In a small robot car's gearbox, this gear passes the drive from a 9-tooth pinion, 11.25 mm from its axis, to a 13-tooth gear 12.25 mm away on the other side. Both have module 0.5, a 20 degree pressure angle and a profile shift of +0.35. It turns freely on a fixed, greased 2 mm steel pin between two thrust faces 4.3 mm apart. From the lower of these, both neighbours' teeth cover 0.5 to 3.8 mm; another gear wheel turns underneath, its top 0.3 mm below that face. Each mesh carries up to 15 N, in both directions, at about 88 rpm. It must run quietly indoors with no upkeep. 20,000 a year.

The distance of 11.25 mm leaves 36 teeth for this gear. I shift its profile by -0.35, which cancels the neighbours' shift and keeps both centre distances standard. Its teeth are also thinned by 0.1 mm for backlash.

Acetal slides well on steel and moulds to fine teeth. They are 3.3 mm wide, as the 13-tooth gear's are; 15 N then gives roughly 30 MPa at the root. The two meshes push the same way, so the pin takes about 30 N. Over the 2.1 mm bore that is about 4 MPa, at a very low speed.

A collar 3.5 mm across and 0.4 mm high on each side bears on the thrust faces, with 0.1 mm of play at each end. The collars also lift the teeth to 0.8 mm above the wheel underneath.

A solid disc 3.3 mm thick would shrink unevenly, so I core one face down to a 2 mm web between hub and rim. The gate's scar sits in a dimple 0.3 mm deep on the other face, where it can't rub.

The model, in CadQuery:

```python
"""Large idler. z = 0 is the lower face of its teeth, 0.5 mm above the lower thrust face."""

from math import acos, cos, degrees, pi, radians, sin, tan
import cadquery as cq

DRAFT = 1
JOURNAL_PLAY = 0.1
LEAD_IN = 0.3
PIN_D = 2
MODULE, PRESSURE_ANGLE, SHIFT, BACKLASH = 0.5, 20, 0.35, 0.1  # small gears are shifted out; large ones are shifted in, and take the backlash
ADDENDUM, DEDENDUM = 1, 1.25  # contact ratio 1.37 or more, and 1.15 with all play taken up
Z_LARGE = 36
WIDTH_C = 3.3
GEAR_WEB = 2
GEAR_RIM = 1.5
COLLAR_D = 3.5
COLLAR_H = 0.4
GATE_R, DIMPLE_D, DIMPLE = 4.5, 1.8, 0.3  # sinks the scar of the gate


def polar(r, angle):
    return r * cos(radians(angle)), r * sin(radians(angle))


def gear_outline(teeth):
    """Involute teeth with round roots, the first on +x."""
    shift, alpha = SHIFT if teeth < 17 else -SHIFT, radians(PRESSURE_ANGLE)
    pitch = MODULE * teeth / 2
    base, tip, root = pitch * cos(alpha), pitch + MODULE * (ADDENDUM + shift), pitch - MODULE * (DEDENDUM - shift)
    thickness = MODULE * (pi / 2 + 2 * shift * tan(alpha)) - (BACKLASH if shift < 0 else 0)

    def flank(r, angle):
        roll = acos(min(base / r, 1))
        half = degrees(thickness / (2 * pitch) + tan(alpha) - alpha - tan(roll) + roll)
        return polar(r, angle - half), polar(r, angle + half)

    outline = cq.Workplane("XY").moveTo(*flank(base, 0)[0])
    for k in range(teeth):
        angle = 360 * k / teeth
        start, middle, top = (flank(r, angle) for r in (base, (base + tip) / 2, tip))
        outline = (
            outline.threePointArc(middle[0], top[0])
            .lineTo(*top[1])
            .threePointArc(middle[1], start[1])
            .threePointArc(polar(root, angle + 180 / teeth), flank(base, angle + 360 / teeth)[0])
        )
    return outline.close()


def core(teeth, hub_d):
    """Thins a wide gear to a web between its hub and its rim."""
    inner, outer = hub_d / 2, MODULE * (teeth / 2 - DEDENDUM - SHIFT) - GEAR_RIM
    slope = (WIDTH_C - GEAR_WEB) * tan(radians(DRAFT))
    return (
        cq.Workplane("XZ")
        .polyline([(inner, WIDTH_C), (outer, WIDTH_C), (outer - slope, GEAR_WEB), (inner + slope, GEAR_WEB)])
        .close()
        .revolve(360, (0, 0), (0, 1))
    )


collar = cq.Workplane("XY", origin=(0, 0, -COLLAR_H)).circle(COLLAR_D / 2).extrude(WIDTH_C + 2 * COLLAR_H)
gate_dimple = cq.Workplane("XY").center(GATE_R, 0).circle(DIMPLE_D / 2).extrude(DIMPLE, taper=30)

gear = (
    gear_outline(Z_LARGE)
    .extrude(WIDTH_C)
    .cut(core(Z_LARGE, PIN_D + 2 * GEAR_RIM))
    .union(collar)
    .faces(">Z")
    .workplane(origin=(0, 0, 0))
    .hole(PIN_D + JOURNAL_PLAY)
    .faces(">Z")
    .edges(cq.selectors.RadiusNthSelector(0))
    .chamfer(LEAD_IN)
    .cut(gate_dimple)
)

result = gear
```
